- Holds the connectors between a robot's arm harness and its wrist harness, inside the elbow.
- Datum: a flat pad; x runs across the bracket. M4 threads at x -20 and +14, 18 in from the connectors' plane.
- To hold: two power connectors (body 20 × 11), three signal connectors (20 × 9), two air unions with M12 threads and nuts 14 across.
- The connectors snap into windows. Their catches sit 1.6 behind a shoulder that overhangs the body by 2 at each end. They reach 20 over the pad's side.
- Cap screws, heads 4 high.
- It goes in through an opening 100 high, and the wrist harness, held still by a clip, passes 56 above the pad.
- Plugged by hand; closed housing, some grease.
- 400 a year.

The catches settle the thickness: 1.5 mm sheet under a 1.6 mm catch. In stainless 304 that is stiff enough for plugging by hand, and the laser-cut windows need no paint that would spoil the snap fit. One square bend makes a foot 26 deep and a leg 53 high, 3 mm under the harness. At 76 wide it passes the opening.

The connectors stand in three columns: signal, power, air. Columns of 20 mm bodies lie 25 apart, so their shoulders clear each other by 1 mm. The windows are 0.3 larger than the bodies, with at least 5.7 mm of metal between one and the next in a column.

The lowest signal connector is centred 13 above the pad. That leaves 3 mm over the head of the foot screw beneath it.

CAD program (FreeCAD, mm):

```python
"""Coupling bracket."""

import math

import FreeCAD as App
import Part
from FreeCAD import Vector

CLEAR = {2: 2.4, 3: 3.4, 4: 4.5, 5: 5.5, 6: 6.6, 8: 9, 10: 11, 12: 13.5, 14: 15.5}


def oblong(width, height, radius, thick, x, z):
    box = Part.makeBox(width, thick, height, Vector(x - width / 2, 0, z - height / 2))
    return box.makeFillet(radius, [e for e in box.Edges if abs(e.Length - thick) < 1e-6])


JUNCTION_TAPS = [(-20, 18), (14, 18)]


def angle(half, foot, leg, thick, bend):
    """A bracket with one square bend along x. Its foot runs along +y and its leg up +z, both from the outside corner."""
    def at(y, z):
        return Vector(-half, y, z)

    outer = bend + thick  # also the distance of the bend's axis from both outsides
    mid_outer = outer - outer * math.sqrt(0.5)
    mid_inner = outer - bend * math.sqrt(0.5)
    section = Part.Wire([
        Part.LineSegment(at(0, leg), at(0, outer)).toShape(),
        Part.Arc(at(0, outer), at(mid_outer, mid_outer), at(outer, 0)).toShape(),
        Part.LineSegment(at(outer, 0), at(foot, 0)).toShape(),
        Part.LineSegment(at(foot, 0), at(foot, thick)).toShape(),
        Part.LineSegment(at(foot, thick), at(outer, thick)).toShape(),
        Part.Arc(at(outer, thick), at(mid_inner, mid_inner), at(thick, outer)).toShape(),
        Part.LineSegment(at(thick, outer), at(thick, leg)).toShape(),
        Part.LineSegment(at(thick, leg), at(0, leg)).toShape(),
    ])
    return Part.Face(section).extrude(Vector(2 * half, 0, 0))


def round_ends(part, thick, radius):
    """The corners of an angle's foot and leg."""
    return part.makeFillet(radius, [e for e in part.Edges if abs(e.Length - thick) < 1e-6])


HALF, FOOT, LEG, THICK, BEND = 38, 26, 53, 1.5, 2
JUNCTION_ROUND = 5
POWER_COUPLING = (20, 11)
SIGNAL_COUPLING = (20, 9)
COUPLING_PLAY = 0.3
UNION_D = 12
COUPLINGS = {"J6 power": (POWER_COUPLING, (2, 20)), "J5 power": (POWER_COUPLING, (2, 38)),
             "tool": (SIGNAL_COUPLING, (-23, 13)), "J5 encoder": (SIGNAL_COUPLING, (-23, 28)), "J6 encoder": (SIGNAL_COUPLING, (-23, 43))}
UNIONS = {"air 1": (26, 17), "air 2": (26, 39)}


def junction_windows():
    return [*[oblong(wide + COUPLING_PLAY, high + COUPLING_PLAY, 0.5, THICK, x, z) for (wide, high), (x, z) in COUPLINGS.values()],
            *[Part.makeCylinder(UNION_D / 2 + 0.2, THICK, Vector(x, 0, z), Vector(0, 1, 0)) for x, z in UNIONS.values()]]


junction_holes = [Part.makeCylinder(CLEAR[4] / 2, THICK, Vector(x, y, 0)) for x, y in JUNCTION_TAPS]

part = angle(HALF, FOOT, LEG, THICK, BEND)
part = round_ends(part, THICK, JUNCTION_ROUND)
part = part.cut(junction_windows() + junction_holes)

result = part
Part.show(result)
```
